When the tilting head of our positioner closes, it lands on four steel pads. Each pad is screwed to a ledge by two M6 screws, 44 mm apart on its long centre line. Pad and ledge both measure 64 × 35 mm. The nominal gap between them is 2 mm, and I need a part to fill it.

The fitter changes it at assembly until the table is level and all four pads bear. The pads sit 720 mm from the head's hinge. Each is pressed down with up to 24 kN, many times a day, and the part must not creep out or crush. The place is indoors but gets damp and dusty. 80 a year at the nominal thickness.

This is a flat packing, so it is cut from sheet of the thickness wanted. I choose 2 mm galvanised steel: it needs no paint, which would squeeze out under load and change the height.

It covers the whole 64 × 35 mm of the pad. Less the two holes that leaves about 2170 mm², so 24 kN gives 11 N/mm², far below what mild sheet bears.

The holes are closed, 6.6 mm for M6, not open slots. The fitter must take out two screws to change it, but it cannot work its way out under repeated blows. At 720 mm from the hinge, 1 mm of thickness turns the head 0.08 degrees, so other sheet gauges cut to the same outline level the table finely enough.

The model, in FreeCAD:

```python
"""Stop shim."""

import FreeCAD as App
import Part
from FreeCAD import Vector

SIDES = (-1, 1)
STOP_L = 64
STOP_W = 35
STOP_SCREWS = 44
STOP_SHIM_T = 2
M6_CLEAR = 6.6

STOP_HOLES = [(s * STOP_SCREWS / 2, 0) for s in SIDES]

piece = Part.makeBox(STOP_L, STOP_W, STOP_SHIM_T, Vector(-STOP_L / 2, -STOP_W / 2, 0))
for x, y in STOP_HOLES:
    piece = piece.cut(Part.makeCylinder(M6_CLEAR / 2, STOP_SHIM_T + 2, Vector(x, y, -1)))

result = piece
Part.show(result)
```
